- Separates two columns of lying wine bottles, and carries steel trays on both sides.
- Datum: the top of the cabinet's bottom panel, at the cabinet's rear face. The back panel fills depths 0 to 18 mm.
- A board above closes the rack at 294 mm. Both it and the bottom panel take 8 mm dowels, 30 mm long, in holes 12 mm deep, at depths of 96 and 288 mm.
- Trays are 87.75 mm wide, in columns 109.75 mm apart, and need 2 mm of play at each side.
- Each tray sits on 5 mm pins that enter the upright by 7.5 mm, at depths of 64 and 288 mm and heights of 89 and 187 mm. Both sides use the same places.
- One bottle a tray, 14 N.
- A 2 mm strip covers the front. A drawer front hangs across the top 3 mm of the upright's height, with its rear face at 328 mm; below it, shut doors begin at 352 mm.
- Three a cabinet: 1,800 a year.

Between neighbouring trays there is 22 mm, and the play takes 4. That leaves 18 mm, a stock thickness of oak-veneered plywood. It also suits the pins: two of them, 7.5 mm deep from opposite sides, still have 3 mm between their ends.

So each pin hole is drilled straight through. One 5 mm hole serves both columns, and the trays on either side come out level. Two pins share the few newtons of a bottle at each side of its tray, so strength plays no part.

The board is 294 mm high and runs from 18 to 324 mm in depth, 2 mm short of the drawer front once its strip is on. The dowel holes, 20 mm deep in the ends, stay well clear of the pins. It is routed, bored in both ends, edged and lacquered.

The part in OpenSCAD (millimetres):

```openscad
/*
Wine upright.

z counts from the underside of the cabinet's bottom panel, 18 mm below the brief's datum.
y = 0 is the cabinet's rear face, and depths run toward -y.
*/

$fn = 96;

T = 18;
INNER_D = 324;
PIN_D = 5;
SEAT_DEEP = 4;
DOWEL_D = 8;
EDGE_HOLE = 20;
ROW_Y = [-288, -96];  // dowel rows
LEVELS = 3;
LEVEL_H = 98;
CAP_Z = T + LEVELS * LEVEL_H;
TRAY_Z = [for (k = [1 : LEVELS - 1]) T + k * LEVEL_H];
TRAY_T = 1.5;
FLANGE_H = 12;
TRAY_PIN_Y = [-288, -64];
TRAY_PIN_Z = [for (z = TRAY_Z) z + TRAY_T - FLANGE_H + SEAT_DEEP - PIN_D / 2];

eps = 0.01;

module dowels() {
    for (y = ROW_Y) {
        translate([0, y, T - eps])
            cylinder(d = DOWEL_D, h = EDGE_HOLE + eps);
        translate([0, y, CAP_Z - EDGE_HOLE])
            cylinder(d = DOWEL_D, h = EDGE_HOLE + eps);
    }
}

module pins() {
    for (y = TRAY_PIN_Y, z = TRAY_PIN_Z)
        translate([0, y, z])
            rotate([0, 90, 0])
                cylinder(d = PIN_D, h = T + 2 * eps, center = true);
}

module upright() {
    difference() {
        translate([-T / 2, -INNER_D, T])
            cube([T, INNER_D - T, CAP_Z - T]);
        dowels();
        pins();
    }
}

upright();
```
